Job: turn a hand dial through 120° and thereby raise or lower a mower's cutting deck by 30 mm.

Datum is the dial's axis, at the face of the plate below. A 7.7 mm peg, 12 high, stands there. The deck's arm rests on you with a round nylon nose of 2.2 mm radius, 22 mm from the axis. The nose's centre must be at 40.8 mm for the highest cut and 19.2 for the lowest. Two stops on the plate, 3 high and 25 to 30 mm from the axis, allow a 4 mm wide lug 120°. Seen from above at the highest cut, the lug stands 30° clockwise of the nose, and the dial's grip points 120° anticlockwise of it; turning clockwise lowers the deck.

Above, the cover's underside is at 70, with a 10.3 mm hole. Over it an O-ring, 10 x 2, seals on your shaft up to height 75. The dial sits from 75 to 85, must fit one way only, and is held by a 2.9 mm screw from above.

The nose presses with 12 N, or 125 N in a jolt. A detent in the dial holds the setting. One per mower: 150,000.

The nose has to climb 21.6 mm in 120° at a radius of 22 mm, which is a slope of 25°. With friction of 0.2 the dial then needs 12 x 22 x tan 36°, about 0.2 N m, to lift the deck. That friction can't hold a slope of 25°, so a jolt tries to turn the dial back with 125 x 22 x tan 14°, about 0.7 N m; the detent's spring must be chosen to hold this. A hand that leaves a notch then works against some 0.9 N m, or 16 N at each end of the dial's 58 mm grip: still easy. Acetal keeps friction low against nylon, and it moulds to shape with no slides, because the rim can be seen from above all the way.

The rim is a wall 3 to 4 mm thick that spans 145°, so the nose still has support at both end stops. A base disc 3 mm thick joins it to a hollow post with 3 mm walls, which turns on the peg. The post's shoulder stops 0.2 mm under the cover and takes up lift.

Its upper end is a 10 mm shaft with two unequal flats, 3.5 and 3 mm from its axis, so the dial goes on one way. The O-ring must pass over this end. A 2 mm cone leads it on, and each flat runs out in a 20° ramp instead of a sharp step. A lug at the base meets the stops.

CAD program (build123d, mm):

```python
"""Height cam. A tube with a helical rim, on which the nose of the deck's arm rests; drawn as at the highest cut, 60 mm.

z counts from the ground: the face of the plate, which is the brief's datum, lies at z = 85.
"""

import math
from build123d import *

def tan(degrees):
    return math.tan(math.radians(degrees))


def on_circle(radius, degrees, centre=(0, 0)):
    return centre[0] + radius * math.cos(math.radians(degrees)), centre[1] + radius * math.sin(math.radians(degrees))


WALL = 3
THIN = 2.5
WALL_CORNER = WALL / 2
DRAFT = 1
RIB_DRAFT = 0.6
SMALL_PILOT = 2.4
SEAL_LEAD_IN = 20  # degrees: every edge that an O-ring is pushed over (ISO 3601-2)
SIDE, FRONT = Plane.YZ, Plane.XZ  # sketch planes: (y, z) along +x, and (x, z) along -y
DIAL = (-73, -278)
DIAL_WELL_Z = 160
DIAL_BOSS_Z = 155
DIAL_POSE, DIAL_STEP = 210, 40  # degrees: where the grip points at 60 mm, and the turn for each 10 mm
CAM_SHAFT_D, CAM_SHAFT_FLATS, CAM_TOP = 10, (8.5, 8), 170  # two unequal flats, so that the dial fits one way only
CAM_LEAD, CAM_SHOULDER_Z = 2, DIAL_BOSS_Z - 0.2  # the length of the cone that leads the O-ring on
CUT_RANGE = 30
ARM_L = 97
ARM_PIVOT_Y = -325
ARM_PIVOT_Z = (115, 137)
ARM_POSE = math.degrees(math.asin(CUT_RANGE / 2 / ARM_L))
NOSE_AT, NOSE_R = 69.8, 2.2  # along the arm
PLATE_Z = (82, 85)
CAM_R = (20, 24)


def rect(x0, x1, y0, y1, r=0):
    return [(x0, y0, r), (x1, y0, r), (x1, y1, r), (x0, y1, r)]


def sketch(corners, z=0.0, grow=0.0, on=Plane.XY):
    """The face inside an outline, grown all round, at height z over a plane."""
    points = [Vector(p[0], p[1], z) for p in corners]
    count, runs = len(points), []
    hand = math.copysign(1, sum(points[k - 1].cross(points[k]).Z for k in range(count)))
    for k, point in enumerate(points):
        into, out = (point - points[k - 1]).normalized(), (points[(k + 1) % count] - point).normalized()
        turn = math.atan2(into.cross(out).Z, into.dot(out))
        outward = Vector(into.Y + out.Y, -into.X - out.X).normalized() * hand
        point = point + outward * (grow / math.cos(turn / 2))
        if len(corners[k]) > 2 and corners[k][2]:
            bulge = math.copysign(1, turn * hand)
            r = max(corners[k][2] + grow * bulge, 0.3)
            reach = r * abs(math.tan(turn / 2))
            runs.append((point - into * reach, point - outward * (bulge * r * (1 / math.cos(turn / 2) - 1)), point + out * reach))
        else:
            runs.append((point,))
    edges = []
    for k, run in enumerate(runs):
        if len(run) > 1:
            edges.append(Edge.make_three_point_arc(*run))
        edges.append(Edge.make_line(run[-1], runs[(k + 1) % count][0]))
    return on * Face(Wire(edges))


def ruled(*faces):
    return Solid.make_loft([face.outer_wire() for face in faces], ruled=True)


def drafted(corners, z0, z1, draft=DRAFT, grow=0.0, on=Plane.XY):
    """The two sketches of a drafted wall: true to the outline at z0, narrower toward z1."""
    return [sketch(corners, z0, grow, on), sketch(corners, z1, grow - abs(z1 - z0) * tan(draft), on)]


def prism(corners, z0, z1, draft=DRAFT, grow=0.0, r=0, on=Plane.XY):
    """A drafted block; r rounds the rim of its z1 end."""
    if draft:
        solid = ruled(*drafted(corners, z0, z1, draft, grow))
    else:
        solid = Solid.extrude(sketch(corners, z0, grow), (0, 0, z1 - z0))
    if r:
        solid = solid.fillet(r, solid.edges().group_by(Axis.Z)[-1 if z1 > z0 else 0])
    return on * solid


def half_section(corners):
    """The (radius, z) sketch of a round body."""
    return sketch(corners, on=FRONT)


def turned(corners, angle=360):
    return Solid.revolve(half_section(corners), angle, Axis.Z)


def peg(at, d, z0, z1, draft=RIB_DRAFT, on=Plane.XY, root=0):
    """A round pin of diameter d at z0, narrower toward z1; root is the radius with which it stands on a face at z0."""
    sunk, flare = z0 - math.copysign(0.5, z1 - z0), d / 2 + root + 0.2
    foot = [(0, sunk), (flare, sunk), (flare, z0)] if root else [(0, z0)]
    return on * (Pos(at[0], at[1]) * turned([*foot, (d / 2, z0, root), (d / 2 - abs(z1 - z0) * tan(draft), z1), (0, z1)]))


def cut(solids):
    add(solids, mode=Mode.SUBTRACT)


def pocket(*args, **sizes):
    cut(prism(*args, **sizes))


def bosses(places, *args, **sizes):
    add([peg(at, *args, **sizes) for at in places])


def cored(places, *args, **sizes):
    """Holes that core pins form."""
    cut([peg(at, *args, **sizes) for at in places])


ORIGIN = [(0, 0)]


def cam_shaft_end(play):
    """The O-ring passes over it: a cone leads the ring on, and each flat runs out in a ramp."""
    r = (CAM_SHAFT_D + play) / 2
    neck = r - (CAM_TOP - CAM_LEAD - DIAL_WELL_Z) * tan(RIB_DRAFT)
    with BuildPart() as end:
        revolve(half_section([(0, DIAL_WELL_Z), (r, DIAL_WELL_Z), (neck, CAM_TOP - CAM_LEAD, 1), (neck - CAM_LEAD * tan(SEAL_LEAD_IN), CAM_TOP), (0, CAM_TOP)]), Axis.Z)
        for side, across in zip((1, -1), CAM_SHAFT_FLATS):
            flat, root = across + play - r, DIAL_WELL_Z + (CAM_SHAFT_D - across) / tan(SEAL_LEAD_IN)
            ramp = [(r + 0.1, DIAL_WELL_Z), (flat, root), (flat - (CAM_TOP - root) * tan(RIB_DRAFT), CAM_TOP), (r + 0.1, CAM_TOP)]
            pocket([(side * y, z) for y, z in ramp], -r, r, 0, on=SIDE)
    return end.part


inner, outer = CAM_R
foot = PLATE_Z[1]
rise = 2 * NOSE_AT * math.sin(math.radians(ARM_POSE)) / (3 * DIAL_STEP)  # mm a degree
nose_r = ARM_PIVOT_Y + NOSE_AT * math.cos(math.radians(ARM_POSE)) - DIAL[1]
slope = math.atan(rise / math.radians(nose_r))
crest = ARM_PIVOT_Z[0] + NOSE_AT * math.sin(math.radians(ARM_POSE)) - NOSE_R / math.cos(slope)
angles = range(75, 90 + 3 * DIAL_STEP + 21, 5)
rims = [Edge.make_spline([(*on_circle(r, a), crest - rise * (a - 90)) for a in angles]) for r in (inner - 2, outer + 2)]
ramp = Solid.extrude(Face.make_surface_from_curves(*rims), (0, 0, -50))
with BuildPart() as cam:
    revolve(half_section([(inner - 2, foot + 1), (outer, foot + 1), (outer - 0.45, 130), (inner + 0.45, 130), (inner, foot + 3.5, WALL_CORNER), (inner - 2, foot + 3.5)]), Axis.Z)
    add(ramp, mode=Mode.INTERSECT)
    add(prism([(0, 0), *[on_circle(40, a) for a in (80, 130, 180, 225)]], foot, 130, RIB_DRAFT), mode=Mode.INTERSECT)
    revolve(half_section([(4, foot), (8, foot), (8, foot + 0.5), (outer + 0.3, foot + 0.5), (outer + 0.2, foot + 3.5), (7, foot + 3.5, WALL_CORNER), (6.3, CAM_SHOULDER_Z), (0, CAM_SHOULDER_Z),
                          (0, CAM_SHOULDER_Z - THIN), (3.3, CAM_SHOULDER_Z - THIN, WALL_CORNER)]), Axis.Z)
    bosses(ORIGIN, CAM_SHAFT_D, DIAL_WELL_Z, CAM_SHOULDER_Z, -RIB_DRAFT)
    add(Rot(Z=DIAL_POSE) * cam_shaft_end(0))
    add(Rot(Z=60) * prism(rect(outer - 1, 29.5, -2, 2), foot + 0.5, foot + 3.5, 0))
    cored(ORIGIN, SMALL_PILOT, CAM_TOP, DIAL_WELL_Z - 4)

result = cam.part
```
